Design a classroom robot car's body, 10,000 a year. In mm: x from the centreline, y back from the front face, z up from the floor.
- Gearmotors: faces at x ±44.4, axle at y 96, z 31. Each has a 4 mm nub 11.25 ahead of the axle, and M3 screws 20.4 ahead, 8.75 above and below. Wheel naves, 9.4 across, pass outward. Tyres start at x ±50.5.
- Control board: M3 spacers on z 55 at x ±32, y 43 and 115. Cables drop at both sides.
- Battery, at most 48.5 × 26.5 × 17.5: flat, lengthwise, centred at y 76, underside z 30, changed without tools. Stow its lead behind.
- Caster: pads at z 21, x ±19.9, y 25 to 35; M3 screws at x ±9.5, y 9; pegs at x 0, y 5 and 11.5.
- Line sensor: a 1.6 mm board, clamped between body and caster by the same screws and pegs. Top at z 21, y -23 to 40, 24 wide, but 27.4 from y 2 to 16. Its cable plugs in from behind, at y 40.
- Distance sensor: M3 screws at x ±5, y 20, z 55.

A hand leans 50 N above the caster.

One part has to locate motors, boards, battery and caster, so I mould it in ABS as an open-bottomed box with 2.5 mm walls. At 97 mm wide it clears each tyre by 2 mm.

The gearboxes seat on ribs without draft, which keeps the axles level. Slides form the side and front holes; the nave holes leave about 1 mm all round.

Two 1.3 mm ribs run from the deck down to the caster's pads. They carry 50 / (2 × 1.3 × 10) = 1.9 MPa, and gussets stop them from folding. The front tongue, 2.7 mm thick, then only holds the screws.

A fence locates the battery and two hooks catch it. The largest cell bends them 2.9 mm, at most 1.5 % strain with a 1.8 mm root. Windows in the deck let the tool form their barbs.

Notches at both sides pass the cables, and a well at the rear takes the battery lead.

The part in build123d (millimetres):

```python
"""Shell."""

from functools import cache
from math import radians, tan
from build123d import *

DRAFT = 0.6
SLOPE = tan(radians(DRAFT))
SIDES = (-1, 1)
BASE = (Align.CENTER, Align.CENTER, Align.MIN)
HANG = (Align.CENTER, Align.CENTER, Align.MAX)
M3_HOLE = 3.2
INSERT_D, INSERT_L, INSERT_BOSS_D = 4, 4, 8  # M3 heat-set insert
SHELL_W, WALL, CORNER_R, EDGE_R = 97, 2.5, 4.2, 3.5
SHELL_L = 152
DECK_Z, RIM_Z, SKIRT_Z = 55, 21, 18.4
CEILING_Z = DECK_Z - WALL
SKIRT_RAMP = (52, 60)  # the side walls deepen here to carry the gearboxes
FRONT_HOLES_X, FRONT_HOLES_Z = (5, 9.5, 21.3, 31.5), 46.4
SLOT_X, SLOT_Z, SLOT_L, SLOT_H = 26.2, 34, 12.5, 3
WINDOW_W, WINDOW_TOP, WINDOW_R = 32, 41, 5
LIP_W, LIP_T, LIP_REACH, LIP_BAY_W, LIP_BAY_REACH = 73.5, 2.7, 12, 29, 4.5
LIP_TOP, LIP_EDGE_R = RIM_Z + LIP_T, 0.9
TONGUE_W, TONGUE_Y = 27, 14.3
RIB_T, HATCH_W, WEB_DROP = 1.5, 33.8, 1.8
NOSE_RIB_X = HATCH_W / 2 + RIB_T - 0.3
STAY_X, STAY_Y, FIN_T = 19.2, (24, 36), 1.3  # where the nose ribs stand on the caster's wings; a deep rib's thickness at its tip
LIP_SCREWS = [(s * 9.5, 9) for s in SIDES]
NOSE_PEGS, NOSE_PEG_D, NOSE_PEG_DEPTH = [(0, 5), (0, 11.5)], 2, 1.6  # they locate caster and line sensor under the tongue
NOTCH_X, NOTCH_Y, NOTCH_EDGE_R = 38.5, (47, 90), 0.9
NOTCH_Z = 46
CABLE_SLOT_Y, CABLE_SLOT = 33, (32, 10)  # passes a 4P4C plug
LEAD_D, GRIP_X, GRIP_Y, GRIP_Z = 1.5, 34, 50.2, 48.6
WELL_Y, WELL_EDGE_R = 122, 3
WELL_FLOOR_Z = SKIRT_Z + WALL
LEAD_GAP_X, LEAD_GAP_W, LEAD_GAP_Y, LEAD_GAP_Z = 16.5, 16, 112, 45  # passes the battery snap or its plug
CELL_L = 48.5
CELL_H = 26.5
CELL_T = 17.5
CELL_Y = 76
CELL_Z = 30
SNAP_ROOM = 4.7
CRADLE_X, CRADLE_Y = CELL_H / 2 + 0.1, (CELL_Y - CELL_L / 2 - 0.3, CELL_Y + CELL_L / 2 + SNAP_ROOM)
CRADLE_LEAD_IN, CRADLE_GAP, CRADLE_GUIDE_L, CRADLE_STOP_W, CRADLE_RIB_PITCH = 0.8, 18, 10, 16, 28
HOOK_W, HOOK_ROOT_T, HOOK_BARB, HOOK_HEAD = 12, 1.8, 3.1, 5  # the largest cell bends each hook by 2.9, a strain of 1.2 %
HOOK_X = CELL_H / 2 + 0.2
CELL_PAD, PAD_SEAT = (16, 20, 8), 0.5  # foam, as sold
AXLE_Y = 96
WHEEL_R = 31
NAVE_D = 9.4
NAVE_GAP = 1
GEARBOX_X = 35
CASE_HALF = 9.4
MOUNT_X = 20.4
MOUNT_PITCH = 17.5
MOUNT_HOLES = [(MOUNT_X, s * MOUNT_PITCH / 2) for s in SIDES]
NUB_D = 4
MOUNT_SEAT_X = 47.8
MODULE = 0.5
SLOW_PINION, SLOW_WHEEL = (15, 0.25, 0.95, 0.03), (30, -0.25, 1, 0.07)
LAY_X = MODULE * (SLOW_PINION[0] + SLOW_WHEEL[0]) / 2
CASTER_Y = 29
CONTROL_Y = 79
CONTROL_HOLES = [(a * 32, b * 36) for a in SIDES for b in SIDES]  # on the 8 mm toy-brick grid
LINE_EARS = (27.4, 2, 16)
ADAPTER_SCREWS = [(s * 5, 20) for s in SIDES]  # long screws: their ends hang behind the middle holes of the front wall
JACK_H = 14.4
PLUG_W = 7.6


def outline(corners, plane=Plane.XY):
    """A polygon through (u, v) or (u, v, radius) corners."""
    with BuildSketch() as sketch:
        Polygon(*[c[:2] for c in corners], align=None)
        for u, v, radius in (c for c in corners if len(c) == 3):
            fillet(sketch.vertices().sort_by_distance((u, v, 0))[0], radius)
    face = sketch.face()
    return plane * (face if face.normal_at().Z > 0 else -face)


def both_sides(half):
    """The corners of an outline that is symmetric about u = 0."""
    return half + [(-u, *rest) for u, *rest in reversed(half)]


def panel(width, y0, y1, radius, z=0):
    return outline(both_sides([(width / 2, y0, radius), (width / 2, y1, radius)]), Plane.XY.offset(z))


def drafted_post(d, z0, z1, at=(0, 0)):
    """A round boss or core, d across at its free end z1, growing toward z0."""
    height = abs(z1 - z0)
    plane = Plane((*at, z0), z_dir=(0, 0, 1 if z1 > z0 else -1))
    return Solid.make_cone(d / 2 + height * SLOPE, d / 2, height, plane)


def fin(width, y0, y1, z, x=0):
    """A rib that hangs from the ceiling down to z, where it has this outline."""
    with BuildPart() as rib:
        extrude(Pos(X=x) * panel(width, y0, y1, 0.4, z), CEILING_Z - z + 0.2, taper=-DRAFT)
    return rib.part


FRONT = Plane.XZ.offset(1)


@cache
def shell_room():
    """The hollow under the deck."""
    with BuildPart() as room:
        extrude(panel(SHELL_W - 2 * WALL, WALL, WELL_Y - WALL, CORNER_R - WALL, SKIRT_Z), CEILING_Z - SKIRT_Z, taper=DRAFT)
        fillet(room.edges().group_by(Axis.Z)[-1], EDGE_R - WALL)
        # the well's front wall blends into its floor
        wall_y, top = WELL_Y - WALL, SKIRT_Z + 2 * WELL_EDGE_R
        blend = [(wall_y - 1, SKIRT_Z - 1), (WELL_Y + 1, SKIRT_Z - 1), (WELL_Y + 1, SKIRT_Z), (wall_y, SKIRT_Z, WELL_EDGE_R), (wall_y - 0.2, top), (wall_y - 1, top)]
        extrude(outline(blend, Plane.YZ), SHELL_W / 2 - CORNER_R - 0.2, both=True)
        # a shallow seat locates the cell's pad
        width, length = (size + 1 for size in CELL_PAD[:2])
        extrude(panel(width, CELL_Y - length / 2, CELL_Y + length / 2, 0.5, CEILING_Z), PAD_SEAT, taper=5)
    return room.part


@cache
def shell_relief():
    """What is taken off the front half of the rim."""
    corners = [(-200, -50), (SKIRT_RAMP[1], -50), (SKIRT_RAMP[1], SKIRT_Z), (SKIRT_RAMP[0], RIM_Z), (-200, RIM_Z)]
    with BuildPart() as relief:
        extrude(outline(corners, Plane.YZ), 200, both=True)
    return relief.part


def web_wedge(s, flank, edge, z, depth):
    """The wedge by which one face of a web sinks below z toward the rear. Its flank runs between two values of x."""
    def section(y, drop):
        return outline([(s * flank[0], z), (s * edge, z), (s * (edge - 0.05), z - drop), (s * flank[1], z - drop)], Plane.XZ.offset(-y))

    with BuildPart() as wedge:
        loft([section(WALL + 1, 0.2), section(TONGUE_Y, depth)], ruled=True)
    return wedge.part


@cache
def shell_openings():
    """The two cable notches, the hatch through which the tongue is moulded and its screws are driven, and the openings for the battery."""
    with BuildPart() as openings:
        for s in SIDES:
            corners = [(s * NOTCH_X, NOTCH_Y[0], 2), (s * 60, NOTCH_Y[0], 2), (s * 60, NOTCH_Y[1], 2), (s * NOTCH_X, NOTCH_Y[1], 2)]
            extrude(outline(corners, Plane.XY.offset(DECK_Z + 1)), NOTCH_Z - DECK_Z - 1, taper=2)
        # the hatch lies behind the distance sensor
        extrude(panel(HATCH_W, WALL, TONGUE_Y + 0.7, 0.5, DECK_Z + 1), LIP_TOP - DECK_Z - 1, taper=DRAFT)
        # the webs between tongue and ribs sink away, and only their last half millimetre rises into the window's corners
        add([web_wedge(s, (TONGUE_W / 2, TONGUE_W / 2 + 2.4), HATCH_W / 2 - 0.4, LIP_TOP, WEB_DROP) for s in SIDES])
        # a window over each hook's barb, and the way of the battery lead into the well
        for s in SIDES:
            window = panel(HOOK_BARB + 0.4, CELL_Y - HOOK_W / 2 - 0.8, CELL_Y + HOOK_W / 2 + 0.8, 0.3, CELL_Z)
            extrude(Pos(X=s * (HOOK_X - HOOK_BARB / 2 - 0.2)) * window, DECK_Z + 1 - CELL_Z, taper=-DRAFT)
        extrude(Pos(X=LEAD_GAP_X) * panel(LEAD_GAP_W, LEAD_GAP_Y, WELL_Y + 4, 2, DECK_Z + 1), LEAD_GAP_Z - DECK_Z - 1, taper=2)
    return openings.part


def cell_cradle():
    """A fence round the cell and its snap, open at the hooks and at the snap's lead. The cell goes in from below."""
    front, back = CRADLE_Y
    lean = (CEILING_Z - CELL_Z) * SLOPE

    def plan(more, z):
        return panel(2 * (CRADLE_X + more), front - more, back + more, 0.5 + more, z)

    guide_y = CELL_Y + CRADLE_GAP / 2
    with BuildPart() as cradle:
        extrude(plan(lean + FIN_T, CELL_Z), CEILING_Z - CELL_Z + 0.2, taper=-DRAFT)
        loft([plan(lean + CRADLE_LEAD_IN, CELL_Z), plan(lean, CELL_Z + 2), plan(0, CEILING_Z + 0.2)], ruled=True, mode=Mode.SUBTRACT)
        for s in SIDES:
            for y0, y1 in ((guide_y - CRADLE_GAP, guide_y), (guide_y + CRADLE_GUIDE_L, back + 5)):
                gap = Pos(X=s * (CRADLE_STOP_W / 2 + CRADLE_X)) * panel(2 * CRADLE_X, y0, y1, 1, CELL_Z - 1)
                extrude(gap, CEILING_Z - CELL_Z + 2, taper=DRAFT, mode=Mode.SUBTRACT)
        # with the cell out, the line sensor's plug comes back through this notch
        notch = both_sides([(PLUG_W / 2 + 1, CELL_Z - 1), (PLUG_W / 2 + 0.8, RIM_Z + JACK_H, 1.5)])
        extrude(Pos(Y=front) * outline(notch, Plane.XZ), 3, both=True, mode=Mode.SUBTRACT)
        # two ribs stop the cell just past the hooks' catch, and a third backs the rear stop
        for s in SIDES:
            y = CELL_Y + s * CRADLE_RIB_PITCH / 2
            add(fin(2 * CRADLE_X + FIN_T, y - FIN_T / 2, y + FIN_T / 2, CELL_Z + CELL_T + 0.4))
        add(fin(FIN_T, back + 0.6, back + 5.5, CELL_Z + CELL_T / 2))
    return cradle.part


def cell_hook(s):
    """A tapered arm with a square barb under the cell. A thumb on its ramp frees the cell."""
    tip, foot, top = HOOK_X - HOOK_BARB, CELL_Z - HOOK_HEAD, CEILING_Z + 0.2
    side = [(tip - 0.3, top), (tip, CELL_Z), (tip, CELL_Z - 0.4), (HOOK_X + 0.2, foot), (HOOK_X + FIN_T - 0.1, foot), (HOOK_X + FIN_T, CELL_Z),
            (HOOK_X + HOOK_ROOT_T + 0.25, CEILING_Z, 1), (HOOK_X + HOOK_ROOT_T + 2, CEILING_Z), (HOOK_X + HOOK_ROOT_T + 2, top)]
    with BuildPart() as hook:
        extrude(Pos(Y=CELL_Y) * outline([(s * x, *rest) for x, *rest in side], Plane.XZ), HOOK_W, both=True)
        add(fin(4 * HOOK_X, CELL_Y - HOOK_W / 2, CELL_Y + HOOK_W / 2, foot), mode=Mode.INTERSECT)
    return hook.part


@cache
def front_holes():
    """Eight holes, two slots and the window of the front wall."""
    with BuildSketch(FRONT) as sketch:
        with Locations([(s * x, FRONT_HOLES_Z) for x in FRONT_HOLES_X for s in SIDES]):
            Circle(M3_HOLE / 2)
        with Locations([(s * SLOT_X, SLOT_Z) for s in SIDES]):
            SlotOverall(SLOT_L, SLOT_H)
        add(outline(both_sides([(WINDOW_W / 2, LIP_TOP), (WINDOW_W / 2, WINDOW_TOP, WINDOW_R)])))
    return sketch.sketch


@cache
def side_holes(s, outer_x=SHELL_W):
    """The hole for a wheel's nave, the seat of the gearbox's nub and its two spot-faced screw holes."""
    inner_x = GEARBOX_X + CASE_HALF - 1
    across = lambda x, y, z: Plane((s * x, y, z), z_dir=(s, 0, 0))
    with BuildPart() as holes:
        with Locations(across(inner_x, AXLE_Y, WHEEL_R)):
            Cylinder(NAVE_D / 2 + NAVE_GAP, outer_x - inner_x, align=BASE)
        with Locations(across(inner_x, AXLE_Y - LAY_X, WHEEL_R)):
            Cylinder(NUB_D / 2 + 0.1, outer_x - inner_x, align=BASE)
        for x, y in MOUNT_HOLES:
            with Locations(across(inner_x, AXLE_Y - x, WHEEL_R + y)):
                Cylinder(M3_HOLE / 2, outer_x - inner_x, align=BASE)
            with Locations(across(MOUNT_SEAT_X, AXLE_Y - x, WHEEL_R + y)):
                Cylinder(2.95, outer_x - MOUNT_SEAT_X, align=BASE)
    return holes.part


with BuildPart() as shell:
    extrude(panel(SHELL_W, 0, SHELL_L, CORNER_R, SKIRT_Z), DECK_Z - SKIRT_Z, taper=DRAFT)
    fillet(shell.edges().group_by(Axis.Z)[-1], EDGE_R)
    add(shell_room(), mode=Mode.SUBTRACT)
    add(shell_relief(), mode=Mode.SUBTRACT)

    # lip, with a bay for the line sensor
    bay = LIP_BAY_W / 2
    lip = [(bay - 0.5, -LIP_BAY_REACH, 2), (bay + 1.5, -LIP_REACH, 4.5), (LIP_W / 2, -LIP_REACH, 5.5), (LIP_W / 2, 1)]
    with BuildPart() as shelf:
        extrude(outline(both_sides(lip), Plane.XY.offset(RIM_Z)), LIP_T)
        fillet(shelf.edges().group_by(Axis.Z)[-1].filter_by_position(Axis.Y, -LIP_REACH - 1, 0), LIP_EDGE_R)

    # the hatch hollows this block into the tongue for line sensor and caster, and two ribs that run back to stand on the caster's wings
    plan = both_sides([(NOSE_RIB_X, 1.5), (NOSE_RIB_X, WALL + 1), (NOSE_RIB_X + RIB_T, TONGUE_Y), (STAY_X + FIN_T, STAY_Y[0]), (STAY_X + FIN_T, STAY_Y[1], 0.4),
                       (STAY_X, STAY_Y[1], 0.4), (STAY_X, STAY_Y[0]), (NOSE_RIB_X - 0.1, TONGUE_Y, 1)])
    extrude(outline(plan, Plane.XY.offset(RIM_Z)), CEILING_Z - RIM_Z + 0.2, taper=-DRAFT)
    for s in SIDES:
        gusset = [(s * (STAY_X + 0.6), RIM_Z + 6), (s * (STAY_X + 9), CEILING_Z + 0.2), (s * (STAY_X + 0.6), CEILING_Z + 0.2)]
        with BuildPart():
            extrude(Pos(Y=CASTER_Y) * outline(gusset, Plane.XZ), FIN_T + 2, both=True)
            add(fin(SHELL_W, CASTER_Y + 1, CASTER_Y + 1 + FIN_T, RIM_Z + 5), mode=Mode.INTERSECT)
    add([web_wedge(s, (LINE_EARS[0] / 2 + 0.3, LINE_EARS[0] / 2 + 2.3), NOSE_RIB_X - 0.1, RIM_Z, WEB_DROP + 0.6) for s in SIDES])

    # ribs on which the gearboxes seat; their faces have no draft, so that the axles lie level
    for y, width, foot in ((AXLE_Y - MOUNT_X, 6.5, SKIRT_Z), (AXLE_Y - LAY_X, 6.5, WHEEL_R - 3.5), (AXLE_Y + 7.5, 1.5, WHEEL_R + 7)):
        rib = [(y - width / 2, foot), (y + width / 2, foot), (y + width / 2 + 0.4, CEILING_Z + 0.5), (y - width / 2 - 0.4, CEILING_Z + 0.5)]
        for s in SIDES:
            extrude(outline(rib, Plane.YZ.offset(s * (GEARBOX_X + CASE_HALF))), s * 2.2)

    # forks that pinch the motor leads, so that a pull does not reach the solder tabs
    gap, tip = LEAD_D / 2 - 0.1, GRIP_Z - 3
    fork = both_sides([(2.7, CEILING_Z), (2.5, tip), (gap + 0.6, tip), (gap + 0.04, tip + 1), (gap, GRIP_Z + LEAD_D + 0.3)])
    for s in SIDES:
        with BuildPart():
            extrude(outline(fork, Plane.YZ.offset(s * GRIP_X).shift_origin((s * GRIP_X, GRIP_Y, 0))), RIB_T, both=True)
            extrude(Pos(X=s * GRIP_X) * panel(RIB_T, GRIP_Y - 4, GRIP_Y + 4, 0.5, CEILING_Z), tip - CEILING_Z, taper=DRAFT, mode=Mode.INTERSECT)

    # bosses for the sensor adapter's inserts
    add([drafted_post(INSERT_BOSS_D - 0.5, CEILING_Z, DECK_Z - INSERT_L - 0.5, at) for at in ADAPTER_SCREWS])

    # rear well, for the power plug's lead and spare cables
    extrude(panel(SHELL_W - 2 * WALL, WELL_Y, SHELL_L - WALL, 2, DECK_Z + 1), WELL_FLOOR_Z - DECK_Z - 1, taper=DRAFT, mode=Mode.SUBTRACT)
    add([cell_cradle(), *[cell_hook(s) for s in SIDES]])

    add(shell_openings(), mode=Mode.SUBTRACT)
    for s in SIDES:
        rim = shell.edges().filter_by_position(Axis.Y, NOTCH_Y[0] - 1, NOTCH_Y[1] + 1).filter_by_position(Axis.Z, DECK_Z - 0.01, DECK_Z + 0.01)
        fillet([e for e in rim if s * e.center().X > NOTCH_X - 1], NOTCH_EDGE_R)
    extrude(front_holes(), -WALL - 2, mode=Mode.SUBTRACT)
    add([side_holes(s) for s in SIDES], mode=Mode.SUBTRACT)
    with BuildSketch(Plane.XY.offset(DECK_Z)):
        with Locations([(x, CONTROL_Y + y) for x, y in CONTROL_HOLES]):
            Circle(M3_HOLE / 2)
        with Locations((0, CABLE_SLOT_Y)):
            RectangleRounded(*CABLE_SLOT, 3)
    extrude(amount=-WALL, mode=Mode.SUBTRACT)
    with Locations([(x, y, RIM_Z) for x, y in LIP_SCREWS]):
        Cylinder(M3_HOLE / 2, LIP_T, align=BASE, mode=Mode.SUBTRACT)
    with Locations([(x, y, RIM_Z) for x, y in NOSE_PEGS]):
        Cylinder(NOSE_PEG_D / 2 + 0.1, NOSE_PEG_DEPTH, align=BASE, mode=Mode.SUBTRACT)
    with Locations([(x, y, DECK_Z) for x, y in ADAPTER_SCREWS]):
        Cylinder(INSERT_D / 2, INSERT_L + 1, align=HANG, mode=Mode.SUBTRACT)

result = shell.part
```
